Four screws hold the payload bay's cover on a survey drone, and this part passes the rear left screw's clamping force from the cover to the airframe. The cover is a 1.1 mm skin weighing under 0.5 kg in all. Take the screw's axis as datum: it runs level, square to the aircraft's centre plane. The skin's top edge lies 6.5 mm above it. A notch in that edge reaches 5.6 mm below the axis, 8.1 mm aft and 36.1 mm forward, with 3 mm lower corners. The skin's outside is about 10 mm outboard of a lug on the airframe, which holds an M4 insert. The screw is an M4 button head, 7.6 mm across and 2.2 mm high, and must not stand out into the airstream. Make 240 a year.

If the screw pulled on the skin itself, it would bend 1.1 mm of plastic across a gap of several millimetres. I let a 10.6 mm boss run inward until it meets the lug, so the screw clamps solid material and the skin is only held in place.

The outer face follows the fuselage and fills the notch with 0.13 mm for glue. Behind the skin a 1.2 mm flange laps 6 mm beyond the notch on its three closed sides; it carries the cover's weight in the glue. At the top everything ends flush with the skin's edge. The head sits in an 8 mm counterbore on a 3.9 mm floor, with its top about 3.5 mm below the surface, with a 4.4 mm hole for the screw.

The outside is doubly curved and only 240 are needed, so I sinter it from PA12, then fill and paint it. No tool is needed for a shape that differs at each corner of the bay.

CAD program (build123d, mm):

```python
"""Left rear bay keeper, in the aircraft's axes: x runs left from the centre plane, y aft, z up.
The screw's axis lies along x at y = 65, z = 397, and its head bears at x = 120."""

import math
from bisect import bisect
from functools import cache
from itertools import accumulate
from build123d import *

BOND = 0.13  # glue line under a formed skin
GAP = 0.5  # round hatches and at field joints
HULL = [
    (-815, 34, 288, 356, 322, 2, 2),
    (-765, 62, 271, 383, 322, 2.1, 2.1),
    (-690, 88, 258, 415, 326, 2.1, 2.2),
    (-560, 110, 245, 461, 336, 2.2, 2.3),
    (-430, 121, 240, 488, 350, 2.3, 2.4),
    (-320, 125, 240, 497, 360, 2.5, 2.5),
    (-200, 127, 242, 497, 366, 2.6, 2.5),
    (0, 128, 248, 486, 370, 2.6, 2.5),
    (150, 124, 256, 470, 370, 2.6, 2.5),
    (300, 108, 263, 452, 368, 2.5, 2.4),
    (460, 85, 269, 434, 362, 2.4, 2.3),
    (625, 65, 276, 414, 350, 2.3, 2.2),
    (810, 49, 285, 386, 335, 2.1, 2.1),
    (1000, 32, 288, 352, 320, 2, 2),
]
HULL_WALL = 1.1
KEEL_DRAFT = 2  # the halves meet in a shallow ridge
BAY_TOP = 404
WINDOW_Y = -150
BAY_LOCK_Y, BAY_LOCK_Z, BAY_LOCK_X = (-290, 65), 397, 120  # where the screws bear
KEEPER_LENGTH, KEEPER_HEIGHT, KEEPER_CORNER, KEEPER_NOSE = 44, 12, 3, 8  # a slim plate in the bay's top edge, with the screw near its outer end
KEEPER_FLOOR, KEEPER_LAP = 3.9, 6
RIM_WALL = 1.2


def aim(origin, z_dir, x_dir=None):
    return Location(Plane(origin, x_dir, z_dir))


def rod(diameter, a, b):
    a, b = Vector(a), Vector(b)
    return Solid.make_cylinder(diameter / 2, (b - a).length, Plane(a, z_dir=b - a))


def spline(points):
    return Edge.make_spline(points, parameters=list(range(len(points))))


def smooth(rows, at):
    """The values between rows, on curves that pass through them and never overshoot."""
    k = min(max(bisect([r[0] for r in rows], at) - 1, 0), len(rows) - 2)
    rate = lambda i, c: (rows[i + 1][c] - rows[i][c]) / (rows[i + 1][0] - rows[i][0])

    def slope(i, c):
        if i in (0, len(rows) - 1):
            end, inner = (0, 1) if i == 0 else (i - 1, i - 2)
            return rate(end, c) + (rate(end, c) - rate(inner, c)) * 0.4
        p, q = rate(i - 1, c), rate(i, c)
        return 2 * p * q / (p + q) if p * q > 0 else 0

    h = rows[k + 1][0] - rows[k][0]
    t = (at - rows[k][0]) / h
    return [(1 + 2 * t) * (1 - t) ** 2 * rows[k][c] + t * (1 - t) ** 2 * h * slope(k, c) + t * t * (3 - 2 * t) * rows[k + 1][c] + t * t * (t - 1) * h * slope(k + 1, c) for c in range(1, len(rows[0]))]


def stations(start, end, count, swing):
    """Places between start and end at even steps along the curve swing()."""
    fine = [start + (end - start) * k / 400 for k in range(401)]
    run = [0, *accumulate(math.hypot(b - a, swing(b) - swing(a)) for a, b in zip(fine, fine[1:]))]
    spots = [(bisect(run, s := run[-1] * k / count) - 1, s) for k in range(1, count)]
    return [start, *(fine[i] + (fine[i + 1] - fine[i]) * (s - run[i]) / (run[i + 1] - run[i]) for i, s in spots), end]


def hull_point(y, turn):
    """The skin at y, turn degrees round from the spine."""
    half, belly, spine, mid, above, below = smooth(HULL, y)
    s, c = math.sin(math.radians(turn)), math.cos(math.radians(turn))
    high, power = (spine - mid, above) if c > 0 else (belly - mid, below)
    r = (abs(s) ** power + abs(c) ** power) ** (-1 / power)
    lean = math.tan(math.radians(KEEL_DRAFT)) * half * abs(s) * c * c * math.copysign(1, c)
    return Vector(half * r * s, y, mid + high * r * abs(c) - lean)


def hull_normal(y, turn):
    a, b = max(turn - 0.5, 0), min(turn + 0.5, 180)
    return (hull_point(y, b) - hull_point(y, a)).cross(hull_point(y + 1, turn) - hull_point(y - 1, turn)).normalized()


def hull_side(y, inset=0.0, count=20):
    """The left half of the section at y, from spine to belly, inset square to the skin."""
    points = []
    for k in range(count + 1):
        turn = 180 * k / count
        p, n = hull_point(y, turn), hull_normal(y, turn)
        flat = Vector(n.X if 0 < k < count else 0, 0, n.Z)
        points.append(p - flat * (inset / flat.length**2))
    return points


def hull_outline(y, inset):
    left = hull_side(y, inset)
    return Wire([spline(left), spline([Vector(-p.X, p.Y, p.Z) for p in left[::-1]])])


def hull_stations(start, end):
    return stations(start, end, max(round((end - start) / 35), 8), lambda y: 2 * smooth(HULL, y)[0])


@cache
def hull(start, end, inset=0.0):
    """The solid fuselage between two stations."""
    return Solid.make_loft([hull_outline(y, inset) for y in hull_stations(start, end)])


SEAT = HULL_WALL + BOND  # from the outside of the fuselage to what is glued in it
BAY_LOCKS = [aim((BAY_LOCK_X, y, BAY_LOCK_Z), (1, 0, 0), (0, 1, 0)) for y in BAY_LOCK_Y]


def turned(*profile):
    """A piece of revolution about Z, from its profile's (radius, z) corners."""
    with BuildPart() as part:
        with BuildSketch(Plane.XZ):
            Polygon(*profile, align=None)
        revolve(axis=Axis.Z)
    return part.part


def hull_near(y, inset=0.0, reach=60):
    return hull(y - reach, y + reach, inset)


def keeper_prism(place, grow=0.0):
    """Stands through the bay's side at a lock, and runs on above its top edge."""
    y = place.position.Y
    middle = y - math.copysign(KEEPER_LENGTH / 2 - KEEPER_NOSE, y - WINDOW_Y)
    with BuildSketch(Plane.YZ.offset(BAY_LOCK_X - 10)) as outline:
        with Locations((middle, BAY_TOP - GAP)):
            RectangleRounded(KEEPER_LENGTH + 2 * grow, 2 * (KEEPER_HEIGHT + grow), KEEPER_CORNER + grow)
    return Solid.extrude(outline.sketch.face(), (30, 0, 0))


def bay_keeper(place):
    """Flush in the bay's skin, with a flange glued behind it; its boss bears on a lug of the deck, and sinks the screw's head."""
    skin_ = lambda inset: hull_near(round(place.position.Y), inset)
    boss = place * rod(KEEPER_HEIGHT - 1.4, (0, 0, -KEEPER_FLOOR), (0, 0, 10))
    with BuildPart() as part:
        add(keeper_prism(place) & skin_(0))
        add(keeper_prism(place, KEEPER_LAP) & skin_(SEAT))
        add(skin_(SEAT + RIM_WALL) - boss, mode=Mode.SUBTRACT)
        split(bisect_by=Plane.XY.offset(BAY_TOP - GAP), keep=Keep.BOTTOM)
        add(place * turned((0, -KEEPER_FLOOR), (2.2, -KEEPER_FLOOR), (2.2, 0), (4, 0), (4, 10), (0, 10)), mode=Mode.SUBTRACT)
    return part.part


@cache
def make_left_rear_bay_keeper():
    return bay_keeper(BAY_LOCKS[1])


result = make_left_rear_bay_keeper()
```
